Design the frame of a 120 g balance's weighing cell, 3,000 a year. Coordinates are x from the middle, y from the pan's axis, z from the table.

- Base posts, M3: (±25, 38) at z 18; (0, 79) at z 13.
- Lower guide flexures: hinges at x ±18, y 73.5, z 13; screws at y 78.1.
- Trim plate: underside at z 60.58, screws (±22, 89.2). Its arms dip 0.2 mm at y 73.5. Their M3 screws and springs stand on z 50 at (±26, 42.5).
- Yoke: on z 50, y 24 to 31; screws (±25.5, 27.5), 2 mm dowels (±18.5, 27.5).
- Magnet pot: 40 mm across, centred at y 53 on z 23, two M3 screws at y 47 and 59; its cover, at z 48, is 41 mm across.
- Lever: 6 mm wide, z 41 to 47, ending in a thin vane at y 82. Two 4.7 mm sensor cans face it at y 79, z 44.
- Hanger's 3 mm stop pins: x ±8, z 33.

The yoke brings 5 N. A cover leaves x ±32.7.

The frame must hold flexures, magnet and sensors in fixed places. Nearly all of them sit on faces that run straight across, so one profile gives the shape: extruded aluminium, sawn 60 mm wide. It doesn't disturb the magnet's field. The seats are then milled, because an extrusion isn't true enough for flexures.

The beam is 5.8 mm thick. A recess 0.8 mm deep and 40.1 mm across centres the pot and leaves 5 mm under it. The rear wall starts at y 75, so the lower flexures are free for 1.5 mm from their hinges. Its top lies 1.5 mm below the trim plate, which lets the arms dip.

A 7 mm front wall carries the yoke and a shelf, 6 mm thick, for the trim springs. An opening 29.4 mm wide lets the lever through, and a 6.35 mm slot in the rear wall takes its vane. The shelf is bored to 43 mm, 1 mm clear of the magnet's cover. The sensor cans sit in stepped bores from both sides.

The part in build123d (millimetres):

```python
"""Cell frame."""

from build123d import *

DRAFT = 1
CUT = Mode.SUBTRACT
SIDES = (-1, 1)
FLEX_HOLE = 4.6
FLEX_FREE = 1.5
GUIDE_Y, GUIDE_Z, GUIDE_X, ARM_T = (10.5, 73.5), (13, 64), (9, 18), 3.42  # hinges of the parallel guide
COIL_Y = 53
PIVOT_Z = 48.5
TRIM_AT, TRIM_ROOT, TRIM_Y = (26, 42.5), (22, 89.2), (38.5, 93)  # corner-load trim: its screw, its fixing screw and its length
TRIM_HINGE_Y = 81.5
TRIM_HINGE_L = 4.763
CELL_X, BEAM_Z, FRONT_WALL, REAR_WALL = 30, (18, 23), (24, 31), (GUIDE_Y[1] + FLEX_FREE, 83)
SHELF_Y, SHELF_T, POT_RECESS, POT_PLAY = 46.5, 6, 0.8, 0.1
GATE_X, GATE_Z, VANE_SLOT, SENSOR_Y = 14.7, 37, 6.35, 79
CAN_D = 4.7
CAN_X = 6.8
CAN_BORE = 5.8
HANGER_STOPS = [(s * 8, 33) for s in SIDES]
HANGER_STOP_D = 3
YOKE_DOWELS = [(s * 18.5, 27.5) for s in SIDES]
DOWEL_D = 2
DOWEL_TIGHT = 0.01  # the holes that grip stop pins and dowels (ISO 2338 m6) are reamed so far under size
CELL_SEATS = [(-25, 38, BEAM_Z[0]), (25, 38, BEAM_Z[0]), (0, SENSOR_Y, GUIDE_Z[0])]
YOKE_HOLES = [(-25.5, 27.5), (25.5, 27.5)]
LEVER_Z = (41, PIVOT_Z - FLEX_FREE)
POT_D = 40
POT_SCREW = 6
YOKE_Z = PIVOT_Z + FLEX_FREE
TRIM_Z = GUIDE_Z[1] - ARM_T
TRIMS = [(s * TRIM_AT[0], TRIM_AT[1]) for s in SIDES]


def drafted(x0, x1, y0, y1, z0, z1, r=0, draft=DRAFT):
    """A block that narrows from z0 toward z1."""
    with BuildPart(mode=Mode.PRIVATE) as block:
        with BuildSketch(Plane(((x0 + x1) / 2, (y0 + y1) / 2, z0), (1, 0, 0), (0, 0, 1 if z1 > z0 else -1))):
            RectangleRounded(abs(x1 - x0), abs(y1 - y0), r) if r else Rectangle(abs(x1 - x0), abs(y1 - y0))
        extrude(amount=abs(z1 - z0), taper=draft)
    return block.part


def bore(at, along, d, depth, point=False):
    hole = Solid.make_cylinder(d / 2, depth, Plane(at, z_dir=along))
    return hole + Solid.make_cone(d / 2, 0, 0.3 * d, Plane(Vector(at) + Vector(along) * depth, z_dir=along)) if point else hole


TAP_DRILL = {2.5: 2.05, 3: 2.5, 4: 3.3, 6: 5}


def tapped(at, along, size, depth):
    """A blind thread, drilled 2 mm deeper."""
    return bore(at, along, size, depth) + bore(at, along, TAP_DRILL[size], depth + 2, point=True)


def rounded(points):
    """A face from corners (u, v) or (u, v, radius)."""
    with BuildSketch(mode=Mode.PRIVATE) as sketch:
        Polygon(*[p[:2] for p in points], align=None)
        for u, v, r in (p for p in points if len(p) > 2):
            fillet(sketch.vertices().sort_by_distance((u, v, 0))[0], r)
    face = sketch.face()
    return face if face.normal_at().Z > 0 else -face


def across(points, half):
    """A side profile in y and z, from x = -half to half."""
    return Solid.extrude(Plane.YZ.offset(-half) * rounded(points), (2 * half, 0, 0))


def frame_section(stock=0):
    """In y and z; the seats carry the stock."""
    (f0, f1), (r0, r1), z0, b0, b1 = FRONT_WALL, REAR_WALL, GUIDE_Z[0] - stock, BEAM_Z[0] - stock, BEAM_Z[1] + POT_RECESS
    root, end, shelf = TRIM_HINGE_Y + TRIM_HINGE_L, TRIM_Y[1], YOKE_Z - SHELF_T
    flange = [(r1, TRIM_Z - 7.5, 1), (end, TRIM_Z - 7.5), (end, TRIM_Z + stock), (root, TRIM_Z + stock), (root, TRIM_Z - 1.5), (r0, TRIM_Z - 1.5)]
    return [(f0, b0), (r0, b0), (r0, z0), (r1, z0), *flange, (r0, b1, 1), (f1, b1, 1), (f1, shelf, 1), (SHELF_Y, shelf), (SHELF_Y, YOKE_Z + stock), (f0, YOKE_Z + stock)]


TRIM_ROOTS = [(s * TRIM_ROOT[0], TRIM_ROOT[1]) for s in SIDES]
GUIDE_SEATS = [(s * GUIDE_X[1], GUIDE_Y[1] + FLEX_HOLE) for s in SIDES]
FRAME_TAPS = [((x, y, GUIDE_Z[0]), (0, 0, 1), 2.5, 5) for x, y in GUIDE_SEATS]
FRAME_TAPS += [((x, y, YOKE_Z), (0, 0, -1), 3, 7) for x, y in YOKE_HOLES] + [(CELL_SEATS[2], (0, 0, 1), 3, 6)]
FRAME_THROUGH = [((x, y, YOKE_Z), (0, 0, -1), 3, SHELF_T) for x, y in TRIMS] + [((x, y, TRIM_Z), (0, 0, -1), 3, 7.5) for x, y in TRIM_ROOTS]
FRAME_THROUGH += [(at, (0, 0, 1), 3, BEAM_Z[1] + POT_RECESS - BEAM_Z[0]) for at in CELL_SEATS[:2]]
POT_SCREWS = [(0, COIL_Y + s * POT_SCREW, BEAM_Z[0]) for s in SIDES]
SENSOR_Z, DOWEL_DEPTH, DOWEL_SEAT = sum(LEVER_Z) / 2, 7, DOWEL_D + 0.03  # the dowels are tight in the yoke and slip into the frame
CAN_HOLES = [((s * CELL_X, SENSOR_Y, SENSOR_Z), (-s, 0, 0), d, depth) for s in SIDES for d, depth in ((CAN_BORE, CELL_X - CAN_X), (CAN_D + 0.1, CELL_X - 2.5))]

with BuildPart() as frame:
    add(across(frame_section(), CELL_X))
    add(drafted(-GATE_X, GATE_X, 0, COIL_Y, GATE_Z, GUIDE_Z[1], draft=0), mode=CUT)  # the lever passes through here
    add(drafted(-VANE_SLOT / 2, VANE_SLOT / 2, COIL_Y, 100, GATE_Z, GUIDE_Z[1], draft=0), mode=CUT)
    add(bore((0, COIL_Y, GATE_Z), (0, 0, 1), POT_D + 3, 20), mode=CUT)
    add(bore((0, COIL_Y, BEAM_Z[1]), (0, 0, 1), POT_D + POT_PLAY, 5), mode=CUT)  # centres the pot
    add([tapped(*tap) for tap in FRAME_TAPS] + [bore(*tap) for tap in FRAME_THROUGH] + [bore(at, (0, 0, 1), 3.4, 5) for at in POT_SCREWS], mode=CUT)
    add([bore((x, y, YOKE_Z), (0, 0, -1), DOWEL_SEAT, DOWEL_DEPTH, point=True) for x, y in YOKE_DOWELS], mode=CUT)
    add([bore((x, FRONT_WALL[0], z), (0, 1, 0), HANGER_STOP_D - DOWEL_TIGHT, 8) for x, z in HANGER_STOPS], mode=CUT)
    add([bore(*hole, point=True) for hole in CAN_HOLES[::2]] + [bore(*hole) for hole in CAN_HOLES[1::2]], mode=CUT)

result = frame.part
```
